- Closes the oil filling opening in the flat top of a lathe turret's gear housing.
- The opening, measured down from that top: 90 mm across to 4 mm deep, 78 to 5.5, then 72 to 30, open to the sump from 21 down.
- An O-ring, 72 inside with a 2 mm cord, lies on the 78 mm step.
- Three M6 threads surround the opening on a 99 mm circle, 120° apart. Their screws have heads 12 across and 1.5 high, in seats 14 across and 1.5 deep. One of the holes, drilled to 24 below the top, breaks into the sump near its bottom; the screws go in with thread lock, which also seals them.
- Under each head the housing has a pocket, 6 across and 7 deep on a 92 mm circle, for a prying blade.
- Flood coolant and chips land on it, so nothing may stand above the housing's top. The housing is vented.
- 200 are needed a year.

The cover must keep coolant out of the oil, lie flush and come off for filling. It is round, so it is turned from a slice of C45 bar; only the three screw seats are milled.

The rim is 4 mm thick and fills the 90 mm recess. It closes the O-ring's space to 1.5 mm, which squeezes the 2 mm cord by 0.5. A 71.9 mm spigot reaches 8 mm below the rim. It forms the inner wall of the O-ring's space and centres the cover with 0.05 a side. The 89.6 mm rim has 0.2 a side and stays free.

The screws stand outside the seal and pass no hole through the cover. At the hole that breaks into the sump, only the thread lock keeps coolant out: clean the threads and renew it each time the cover has been off. Their heads overlap the rim by 44.8 − 43.5 = 1.3 mm. Seats cut 1.5 deep into the rim bring the heads flush and leave 2.5 of steel beneath them. With the screws out, a blade in a pocket gets 1.8 under the rim.

The part in OpenSCAD (millimetres):

```openscad
// Top cover. Origin: the middle of the spigot's lower end, z up; the housing's top lies at z = 12.

$fn = 180;

LID_D = 90;
LID_PCD = 99;
LID_RECESS = [14, 1.5];  // diameter, depth
LID_T = 12;
LID_RIM = 4;
FILLER = [72, 30];
LID_BOLTS = [LID_PCD, 3, 96];  // pitch circle, count, start angle

spigot = FILLER[0] - 0.1;
rim = LID_D - 0.4;
spigot_chamfer = 0.8;
rim_chamfer = 0.5;
eps = 0.01;


// Places on a bolt circle of a round piece.
module bolt_circle(pcd, count, start = 0, z = 0) {
    for (k = [0 : count - 1])
        rotate([0, 0, start + 360 * k / count])
            translate([pcd / 2, 0, z])
                children();
}


// A flat-bottomed hole of (diameter, depth), going down from z = 0.
module bore(step) {
    translate([0, 0, -step[1]])
        cylinder(d = step[0], h = step[1] + eps);
}


module body() {
    rotate_extrude()
        polygon([
            [0, 0],
            [spigot / 2 - spigot_chamfer, 0],
            [spigot / 2, spigot_chamfer],
            [spigot / 2, LID_T - LID_RIM],
            [rim / 2 - rim_chamfer, LID_T - LID_RIM],
            [rim / 2, LID_T - LID_RIM + rim_chamfer],
            [rim / 2, LID_T - rim_chamfer],
            [rim / 2 - rim_chamfer, LID_T],
            [0, LID_T]
        ]);
}


difference() {
    body();
    bolt_circle(LID_BOLTS[0], LID_BOLTS[1], LID_BOLTS[2], LID_T)
        bore(LID_RECESS);
}
```
